This arm joins shoulder to elbow in a 150 kg robot. Datum: shoulder axis at the shoulder gearbox's flange face; x forward, y outward, z toward the elbow, in mm.

- Shoulder gearbox: spigot Ø309.8 × 59, 18 M12 on Ø340, a Ø10 dowel standing out 10 at (0, 0, 170); 12,250 Nm peak.
- Elbow gearbox, axis at z 1,250: flange Ø326 × 22 lands from outside at y 122, spigot Ø279.8 pointing inward, 15 M10 on Ø302; 9,200 Nm.
- Counterbalance eye, 60 wide, on a Ø25 pin at (−176, 104, −42); pulls 63 kN while swinging.
- End stops: one for the column at radius 216 from the shoulder, 132° up from forward, 220 kN; one for the forearm at radius 171 from the elbow, at 260°, 140 kN, with two crush blocks 50 × 55 × 20.
- Cables run inside between Ø84 hose flanges at (92, 223, 72), facing down, and (0, 224, 1,042), facing up. An earth wire ends on an M6 screw at (−122, 144, 1,112).
- Column parts reach y −9, at the stops; the column's wall behind them is at y −32.
- 200 a year.

The arm must be stiff in bending and twist and has to hold cables, so it is a closed box: ductile iron, sand cast round a core, with 10 mm walls, save for two 8 mm patches beside the forked lug. Iron also suits the stops' blows, since it yields before it breaks.

It is 404 mm wide at both ends for the gearboxes, 312 mm at the waist and 298 mm deep. Taken as a square-cornered box, the waist sees at most the whole moment at the shoulder. At peak torque, with the counterbalance pulling the same way, that is 12,250,000 + 63,000 × 181 = 23,700,000 Nmm, and 23,700,000 × 156 / 177,000,000 = 21 MPa. A blow on the column's stop adds 220,000 × 216 = 47,500,000 Nmm, which makes 63 MPa. Its rounded corners raise that by about a fifth, still far below the 250 MPa at which common ductile iron yields, so stiffness governs, not strength.

The body starts at y −6, clear of the column. The elbow gearbox drops into a pocket from outside. At the foot the arm is thinner, and a forked lug takes the counterbalance in a 66 mm gap, 3 mm clear on either side of the eye. Both sides of the fork hold the pin.

The stop dog and lug are cast on, with thicker metal behind them. One corner of the dog, at x −187, z 154, stands 4 mm past the body's side and would lock the pattern in the sand, so the dog runs on down to the parting plane at y 109. A core of its own makes the fork's gap, as the fork's sides overhang it.

All deep walls that the pattern forms carry 1.2° of draft, as straight ones would tear the sand: the body's outer sides, the elbow pocket (148 mm deep), the step at the foot (157 mm), the outside of the forked lug, the stop dog and the stop lug. Seats are bored from both sides.

Pocket and step have their true size level with the hose flanges, which stand on their walls and so lean 1.2° outward; the hoses bend by far more. At its floor the pocket is 1.6 mm tighter all round, and still 3 mm clear of the elbow gearbox's flange. Across a crush block's 20 mm the draft of dog and lug leaves a gap of 0.4 mm, which the soft block closes when it is first pressed hard.

Above the forked lug a scoop in the outside comes near the hollow. The core's sloping floor lies high enough to leave at least 11 mm of wall; 11 mm lower, it would leave only 3 mm near x −160, z 66, and 7 mm near x −23, z 148.

The model, in build123d:

```python
"""Link arm.

The origin is on the shoulder axis, 106 mm inward of the brief's datum, and y points inward: the brief's y is -106 - y.
A2 is the shoulder's axis and A3 the elbow's.
"""

from collections import namedtuple
from functools import cache
from math import asin, atan2, cos, degrees, radians, sin
from build123d import *

UP, DOWN = Location(), Rot(180, 0, 0)
NEAR, FAR = Rot(-90, 0, 0), Rot(90, 0, 0)
PITCH = {3: 0.5, 4: 0.7, 5: 0.8, 6: 1, 8: 1.25, 10: 1.5, 12: 1.75, 16: 2, 20: 2.5, 24: 3}
TAP_DRILL = {3: 2.5, 4: 3.3, 5: 4.2, 6: 5, 8: 6.8, 10: 8.5, 12: 10.2, 16: 14, 20: 17.5, 24: 21}
CLEARANCE = {3: 3.4, 4: 4.5, 5: 5.5, 6: 6.6, 8: 9, 10: 11, 12: 13.5, 16: 17.5, 20: 22}
Cut = namedtuple("Cut", "kind place d depth cored stock lead length pitch", defaults=(0, 0, 0, 0, 0))


def polar(radius, angle, centre=(0, 0)):
    return centre[0] + radius * cos(radians(angle)), centre[1] + radius * sin(radians(angle))


def evenly(count, start=0):
    return [start + 360 * k / count for k in range(count)]


def grouped(centres, count, step):
    return [centre + step * (k - (count - 1) / 2) for centre in centres for k in range(count)]


def ring(radius, angles, z=0, facing=UP):
    return [Pos(*polar(radius, angle), z) * facing for angle in angles]


def on(frames, places):
    return [frame * place for frame in (frames if isinstance(frames, list) else [frames]) for place in places]


def under(places, depth):
    return [place * Pos(0, 0, -depth) for place in places]


def at(z):
    return Pos(0, 0, z)


def holes(places, d, depth):
    return [Cut("drill", place, d, depth) for place in places]


def clear(places, size, depth):
    return holes(places, CLEARANCE[size], depth)


def taps(places, size, depth):
    return [Cut("tap", place, size, depth, pitch=PITCH[size]) for place in places]


def tap_drill(size, pitch):
    return TAP_DRILL[size] if pitch == PITCH[size] else size - pitch


def reams(places, d, depth):
    return [Cut("ream", place, d, depth) for place in places]


def seat(place, d, depth, cored=0, stock=0, lead=0):
    return [Cut("seat", place, d, depth, cored, stock, lead)]


def slot(place, length, width, depth, stock=0):
    return [Cut("slot", place, width, depth, 0, stock, 0, length)]


def dowel_slot(place, centre, d, depth):
    """It points at the spigot or dowel that centres the piece, so its own dowel only clocks it"""
    toward = (place.inverse() * centre).position
    return slot(place * Rot(0, 0, degrees(atan2(toward.Y, toward.X))), d + 2 * DOWEL_FLOAT, d + 2 * FIT, depth)


def clocking_slot(unit, places):
    """Takes the dowel that stands in a reducer's face."""
    return dowel_slot(unit * places[0] * DOWN, unit, 10, 12)


def gauge_seats(*places):
    """Each joint has one on either side; the two pins of its mastering gauge enter them with A3 at 90 and the other axes at 0"""
    return reams(places, 6, 6)


LINK_LENGTH = 1250
TRAVEL = {"A1": (-185, 185), "A2": (-56, 90), "A3": (-119, 155), "A4": (-350, 350), "A5": (-125, 125), "A6": (-350, 350)}
OVERRUN = 1  # degrees past these ends, where A1, A2 and A3 meet their stops; A5 meets buffers, and the controller alone limits A4 and A6
DRAFT = 1.2  # on walls that a pattern forms
SLOPE = sin(radians(DRAFT)) / cos(radians(DRAFT))
FIT = 0.02
DOWEL_FLOAT = 1  # each way along a dowel's slot
CHANNEL_CORNER = 7
BLOCK_SIZE = BLOCK_WIDTH, BLOCK_LENGTH, BLOCK_HEIGHT = 50, 55, 20
BLOCK_SCREW = Pos(0, 17, 13.5)  # +y is toward the lug


def block_taps(places):
    return taps(on(places, under([BLOCK_SCREW], BLOCK_SCREW.position.Z)), 6, 15)


def between_blocks(radius, angle, lead):
    """The outline of a dog or lug, whose two faces lie flat on blocks that stand lead degrees to either side of it."""
    return [polar(side * BLOCK_LENGTH / 2, angle + side * lead - 90, polar(radius + edge * BLOCK_WIDTH / 2, angle + side * lead))
            for side, edge in ((-1, -1), (-1, 1), (1, 1), (1, -1))]


FAR_RIB = (-74, -11)
PIN_D = 25  # of the counterbalance's pins
GROOVE_R = 10.5
LUG_GROOVE = 15
PIN_LOCK_LENGTH = 20
HOSE_BORE = 56
FITTING_SCREWS = ring(35.5, evenly(4, 45), 10)
A2_UNIT = Pos(0, -50, 0) * FAR  # the carrier's face, from the shoulder
A2_GAUGE = Rot(0, 105, 0)
A2_CASE_RING = ring(170, evenly(18), 43, DOWN)
A2_DOWEL = ring(170, [90], 56)
A2_DOG_R, A2_DOG_ANGLE, A2_DOG_LEAD, A2_PAD = 216, 132, 15, 3


def pin_lock_cuts(place, reach):
    """The hole of a pin's set screw, from the surface at this reach from the pin's axis."""
    start = GROOVE_R + PIN_LOCK_LENGTH + 0.5
    return clear([place * at(reach)], 8, reach - start) + taps([place * at(start)], 8, PIN_LOCK_LENGTH)


LINK_R, LINK_WAIST, LINK_WALL = 202, 156, 10
LINK_INNER, LINK_PARTING, LINK_OUTER = -100, -215, -398
LINK_EDGES = 30, 90
LINK_HEEL, LINK_FOOT_Y = 72, -241  # where the thick arm ends, and the face of its thinner foot
LUG, LUG_R, LUG_Y, FORK_Y = (-176, -42), 66, (-283, -137), (-243, -177)
LUG_SCOOP = [(-215, 2), (-88, 119), (32, 163)]
LUG_WEB = [(-118, -30), (-64, 29), (10, LINK_HEEL)]
LUG_BLEND = [(-224, 2), (-205, 26), (-194, 54)]
LUG_RELIEF, LUG_RELIEF_DEPTH = [(-105, -22), (-62, -98), (-82, -175)], 4  # shallow, as the wall under it carries the lug
ROD_WAY = [(-300, 142), (-125, -5, 40), (-118, -78, 30), (19, -250), (-300, -250)]  # the rod stays clear of its floor with A2's block fully crushed
HEAD_POCKET_R, HEAD_POCKET_FLOOR, HEAD_POCKET_END = 168, -250, (118, 1042)
FLANGE_Y = -328  # level with the hose flanges, where the pocket and the step at the foot have their true size
LINK_FITTINGS = [Pos(92, -329, LINK_HEEL) * Rot(-DRAFT, 0, 0) * DOWN, Pos(0, -330, HEAD_POCKET_END[1]) * Rot(DRAFT, 0, 0)]  # they lie flat on drafted walls
LUG_PIN_AT = Pos(LUG[0], LUG_Y[0] + 5, LUG[1]) * FAR
LUG_LOCK = Pos((LUG_PIN_AT * at(-LUG_GROOVE)).position) * DOWN
LINK_EARTH_AT = Pos(-122, HEAD_POCKET_FLOOR, 1112) * FAR
A3_AT, A3_GAUGE = at(LINK_LENGTH), Rot(0, 20, 0)
A3_UNIT = Pos(0, -56, 0) * FAR  # the carrier's face, from the elbow
A3_CASE_RING = ring(151, grouped(evenly(3, 58), 5, 12), 194)
A3_DOG_R, A3_DOG_ANGLE, A3_DOG_LEAD, A3_PAD = 171, 8, 23.5, 12
A3_LUG_ANGLE = A3_DOG_ANGLE + 270 - sum(TRAVEL["A3"]) / 2
A3_LUG_LEAD = 180 - (TRAVEL["A3"][1] - TRAVEL["A3"][0]) / 2 - OVERRUN - A3_DOG_LEAD
A3_LUG_BACKING = [((A3_DOG_R, 66), -122), ((154, 16), -200)]  # radius, width and the y reached by a pad and a rib inside the wall
A3_BLOCKS = [A3_AT * FAR * Rot(0, 0, A3_LUG_ANGLE + side * A3_LUG_LEAD) * Pos(A3_DOG_R, 0, -LINK_INNER - A3_PAD) * DOWN * Rot(0, 0, 90 - 90 * side) for side in (1, -1)]
LINK_TOOLING = [Pos(x, LINK_FOOT_Y, -125) * FAR for x in (-20, 60)] + [Pos(x, HEAD_POCKET_FLOOR, 1062) * FAR for x in (-105, 105)]
LINK_CUTS = (
    seat(A2_UNIT * at(56) * DOWN, 376, 0, 300, 6) + seat(A2_UNIT * at(56) * DOWN, 310, 62, 300, lead=1)
    + taps(on(A2_UNIT, under(A2_CASE_RING, 13)), 12, 20) + clocking_slot(A2_UNIT, A2_DOWEL)
    + [Cut("recess", A3_AT * A3_UNIT * at(194), 328, 22, 270)] + seat(A3_AT * A3_UNIT * at(172), 280, 31, 270, lead=1)
    + taps(on(A3_AT * A3_UNIT, under(A3_CASE_RING, 22)), 10, 21)
    + holes(LINK_TOOLING[:2], 6.6, 12) + holes(LINK_TOOLING[2:], 6.6, 52) + holes(on(under(LINK_TOOLING[2:], 150), [DOWN]), 6.6, LINK_WALL)
    + reams([LUG_PIN_AT], PIN_D, 130) + pin_lock_cuts(LUG_LOCK, LUG_R) + block_taps(A3_BLOCKS) + taps([LINK_EARTH_AT], 6, 13)
    + taps(on(LINK_FITTINGS, under(FITTING_SCREWS, 10)), 5, 14) + gauge_seats(*on([A2_GAUGE, A3_AT * A3_GAUGE], [Pos(0, -150, LINK_R - 1)])))


def chamfered(profile):
    """The corners of a profile, with its chamfers worked in."""
    points = []
    for before, corner, after in zip(profile[-1:] + profile[:-1], profile, profile[1:] + profile[:1]):
        here = Vector(corner[:2])
        ends = [here + (Vector(other[:2]) - here).normalized() * corner[2] for other in (before, after)] if corner[2:] else [here]
        points += [(end.X, end.Y) for end in ends]
    return points


def outline(points):
    with BuildSketch() as sketch:
        with BuildLine():
            Polyline([point[:2] for point in points], close=True)
        make_face()
        for x, y, radius in (point for point in points if point[2:]):
            fillet(sketch.vertices().sort_by_distance((x, y, 0))[0], radius)
    return sketch.sketch


def turned(profile, place=UP, mode=Mode.ADD):
    revolve(place * (Plane.XZ * outline(chamfered(profile))), Axis(place), mode=mode)


def disc(d, z0, z1, place=UP, mode=Mode.ADD):
    with Locations(place * at((z0 + z1) / 2)):
        Cylinder(d / 2, abs(z1 - z0), mode=mode)


def boss(d, y0, y1, centre=(0, 0), mode=Mode.ADD):
    disc(d, y0, y1, Pos(centre[0], 0, centre[1]) * NEAR, mode)


def block(x0, x1, y0, y1, z0, z1, place=UP, mode=Mode.ADD):
    with Locations(place * Pos((x0 + x1) / 2, (y0 + y1) / 2, (z0 + z1) / 2)):
        Box(abs(x1 - x0), abs(y1 - y0), abs(z1 - z0), mode=mode)


def prism(sketch, z0, z1, place=UP, mode=Mode.ADD):
    sketch = outline(sketch) if isinstance(sketch, list) else sketch
    extrude(place * at(z0) * sketch, z1 - z0, dir=Plane(place).z_dir, mode=mode)


def slab(sketch, y0, y1, mode=Mode.ADD):
    """A side view in x and z, drawn out across the robot."""
    prism(sketch, -y1, -y0, FAR, mode)


def rounded(length, width, radius):
    return outline([(i * length / 2, j * width / 2, radius) for i, j in ((-1, -1), (1, -1), (1, 1), (-1, 1))])


def stadium(length, width):
    with BuildSketch() as sketch:
        SlotOverall(length, width)
    return sketch.sketch


@cache
def cutter(kind, d, depth, cored, stock, lead, length, pitch):
    with BuildPart() as tool:
        if kind == "slot":
            prism(stadium(length, d), -depth, stock)
        elif kind == "channel":
            prism(rounded(length, d, CHANNEL_CORNER), -depth, 1)
        elif length:
            block(-length / 2, length / 2, -d / 2, d / 2, 0, stock + 1)
        elif kind == "tap":
            core = tap_drill(d, pitch) / 2
            turned([(0, 0), (d / 2, 0), (d / 2, -depth), (core, -depth), (core, -depth - 2 * pitch), (0, -depth - 2 * pitch)])
        elif lead:
            turned([(0, 0), (d / 2 + lead, 0), (d / 2, -lead), (d / 2, -depth), (0, -depth)])
        else:
            disc(d, -depth, stock + (kind in ("face", "back")))
        if kind == "groove":
            disc(cored, -depth, 0, mode=Mode.SUBTRACT)
    return tool.part


def machine(cuts):
    add([cut.place * cutter(cut.kind, *cut[2:]) for cut in cuts], mode=Mode.SUBTRACT)


def block_pad(place, height):
    """The cast pad that a crush block is screwed to; it runs on into the lug."""
    extrude(place * Pos(0, BLOCK_LENGTH / 2, 0) * rounded(BLOCK_WIDTH - 14, BLOCK_LENGTH - 10, 3), -height, taper=-DRAFT)


def link_outline(inset):
    half = LINK_LENGTH / 2
    hollow = (half ** 2 + LINK_WAIST ** 2 - LINK_R ** 2) / (2 * (LINK_R - LINK_WAIST))
    x, z = polar(LINK_R - inset, degrees(asin(half / (hollow + LINK_R))))
    with BuildSketch() as sketch:
        with BuildLine():
            for side in (-1, 1):
                ThreePointArc((side * x, z), (side * (LINK_WAIST - inset), half), (side * x, LINK_LENGTH - z))
            ThreePointArc((-x, z), (0, inset - LINK_R), (x, z))
            ThreePointArc((-x, LINK_LENGTH - z), (0, LINK_LENGTH + LINK_R - inset), (x, LINK_LENGTH - z))
        make_face()
    return sketch.sketch


def drafted_half(sketch, parting, y, edge):
    """One half of a casting, from its parting plane to the face at y, with draft and a rounded edge."""
    with BuildPart() as half:
        slab(sketch, *sorted((parting, y)))
        draft(half.faces().filter_by(Axis.Y, reverse=True), Plane((0, parting, 0), z_dir=(0, y - parting, 0)), DRAFT)
        fillet(half.faces().sort_by(Axis.Y)[-1 if y > parting else 0].edges(), edge)
    return half.part


def link_body(inset):
    return [drafted_half(link_outline(inset), LINK_PARTING, y, edge - inset) for y, edge in zip((LINK_INNER - inset, LINK_OUTER + inset), LINK_EDGES)]


def head_pocket(grow):
    x, z = HEAD_POCKET_END
    with BuildSketch() as sketch:
        with BuildLine():
            arc = CenterArc((0, LINK_LENGTH), HEAD_POCKET_R + grow, -16, 212)
            Polyline(arc @ 1, (-x - grow, z - min(grow, 14)), (x + grow, z - min(grow, 14)), arc @ 0)
        make_face()
    return sketch.sketch


def grown(points, by):
    """The corners of a clockwise outline, with every side moved out by this much."""
    moved = []
    for before, here, after in zip(points[-1:] + points[:-1], points, points[1:] + points[:1]):
        first, second = [(Vector(end) - Vector(start)).normalized() for start, end in ((before, here), (here, after))]
        shift = by / (1 + first.dot(second))
        moved.append((here[0] - (first.Y + second.Y) * shift, here[1] + (first.X + second.X) * shift))
    return moved


def drafted_slab(section, true_y, y0, y1, mode=Mode.ADD):
    """A side view drawn out with draft. The section is told how much to grow: nothing at true_y, and more toward -y."""
    loft([FAR * at(-y) * section((true_y - y) * SLOPE) for y in (y0, y1)], mode=mode)


def arc_outline(arc, rest, grow=0):
    points = grown(arc + rest, grow)
    arc, rest = points[:3], points[3:]
    with BuildSketch() as sketch:
        with BuildLine():
            ThreePointArc(arc)
            Polyline(arc[-1], *rest, arc[0])
        make_face()
    return sketch.sketch


@cache
def link_arm_skin():
    with BuildPart() as skin:
        add(link_body(0))
        drafted_slab(lambda grow: arc_outline(LUG_WEB, [(250, LINK_HEEL), (250, -250), (-250, -250), (-250, LUG_WEB[0][1])], grow),
                     FLANGE_Y, LINK_FOOT_Y, -420, Mode.SUBTRACT)
        drafted_slab(lambda grow: arc_outline(LUG_SCOOP, [(LUG_SCOOP[-1][0], -100), (-215, -100)], grow), FLANGE_Y, LUG_Y[0], -420, Mode.SUBTRACT)
        slab(arc_outline(LUG_RELIEF, [(LUG[0], LUG_RELIEF[-1][1]), LUG]), LINK_FOOT_Y, LINK_FOOT_Y + LUG_RELIEF_DEPTH, Mode.SUBTRACT)
        lug_ends = [(LUG_R - abs(y - LINK_PARTING) * SLOPE, y) for y in LUG_Y]
        turned([(0, LUG_Y[0]), lug_ends[0], (LUG_R, LINK_PARTING), lug_ends[1], (0, LUG_Y[1])], Pos(LUG[0], 0, LUG[1]) * NEAR)
        for y in LUG_Y:  # it shrinks both ways from the parting plane
            drafted_slab(lambda grow: arc_outline(LUG_BLEND, [(LUG[0], LUG_BLEND[-1][1]), LUG], -abs(grow)), LINK_PARTING, LINK_PARTING, y)
        slab(ROD_WAY, *FORK_Y, Mode.SUBTRACT)
        disc(57, 0, 5, LUG_PIN_AT, Mode.SUBTRACT)
        drafted_slab(head_pocket, FLANGE_Y, HEAD_POCKET_FLOOR, -420, Mode.SUBTRACT)
        # Dog and lug have their true size at the root side of the crush blocks. The dog overhangs the body's side, so it runs down to the parting plane
        drafted_slab(lambda grow: outline(grown(between_blocks(A2_DOG_R, A2_DOG_ANGLE, A2_DOG_LEAD)[::-1], grow)),
                     FAR_RIB[0] - A2_PAD - BLOCK_HEIGHT, FAR_RIB[0] - A2_PAD, LINK_PARTING)
        drafted_slab(lambda grow: Pos(0, LINK_LENGTH) * outline(grown(between_blocks(A3_DOG_R, A3_LUG_ANGLE, A3_LUG_LEAD)[::-1], grow)),
                     LINK_INNER + A3_PAD, LINK_INNER + A3_PAD + BLOCK_HEIGHT, LINK_INNER - 2)
        for place in A3_BLOCKS:
            block_pad(place, A3_PAD + 2)
    return skin.part


@cache
def link_arm_room():
    with BuildPart() as room:
        add(link_body(LINK_WALL))
        slab(head_pocket(30), -420, -198, Mode.SUBTRACT)
        slab([(-220, 26), (-95, 143), (44, 191), (44, LINK_HEEL + 14), (220, LINK_HEEL + 14), (220, -220), (-220, -220)], -420, LINK_FOOT_Y + 12, Mode.SUBTRACT)
        slab([(-220, 95), (-104, 5), (-100, -72), (-10, -176), (-10, -225), (-220, -225)], -420, -95, Mode.SUBTRACT)
        boss(396, -135, -100, mode=Mode.SUBTRACT)
        boss(110, -145, LINK_INNER, polar(A2_DOG_R, A2_DOG_ANGLE), Mode.SUBTRACT)  # backs the A2 dog
        for (radius, width), y in A3_LUG_BACKING:
            with BuildSketch(Plane(A3_AT * FAR * at(-LINK_INNER))):
                SlotArc(Edge.make_circle(radius, start_angle=A3_LUG_ANGLE - 22, end_angle=A3_LUG_ANGLE + 22), width)
            extrude(amount=LINK_INNER - y, mode=Mode.SUBTRACT)
        boss(300, -169, -90)
        boss(270, -260, -150, (0, LINK_LENGTH))
        boss(284, -150, -90, (0, LINK_LENGTH))
        for place in LINK_FITTINGS:
            disc(HOSE_BORE, -25, 5, place)
    return room.part


with BuildPart() as arm:
    add(link_arm_skin())
    add(link_arm_room(), mode=Mode.SUBTRACT)
    machine(LINK_CUTS)

result = arm.part
```
